1,200 a year, four per machine: these hold up the acrylic board on which a crane game's prizes lie.

The board's underside is 77 mm above a painted steel floor. By the prize chute the board has no leg, and rests on a fixed steel flange of the same height. The legs stay with the board when it is lifted out for cleaning, and simply stand on the floor. At the tightest of the four places there is room for a leg up to 54 mm across.

Each may carry 60 N if the prizes are heaped over it. It is used indoors, with some jolting in a van.

Load hardly matters here; standing square and joining well to the board do. I use clear acrylic tube, because acrylic cements to acrylic without screws through the playing surface.

The tube is 40 mm across with a 3 mm wall. Its ring has π/4 × (40² − 34²) = 349 mm² for the cement and for standing on, and 60 N makes only 0.17 MPa. The wide ring also sets the leg upright while the joint cures, which a thin rod wouldn't do.

The only shaping is two square saw cuts, 77 mm apart. All four must match in length, and match the chute's flange, or the board will rock, so they are cut against one stop, set to 77 mm.

The model, in OpenSCAD:

```openscad
// Display leg.

$fn = 96;

FLOOR_TOP = 850;
DISPLAY_TOP = 932;
DISPLAY_T = 5;
LEG_D = 40;

LEG_L = DISPLAY_TOP - DISPLAY_T - FLOOR_TOP;
LEG_WALL = 3;

eps = 0.01;

difference() {
    cylinder(d = LEG_D, h = LEG_L);
    translate([0, 0, -eps])
        cylinder(d = LEG_D - 2 * LEG_WALL, h = LEG_L + 2 * eps);
}
```
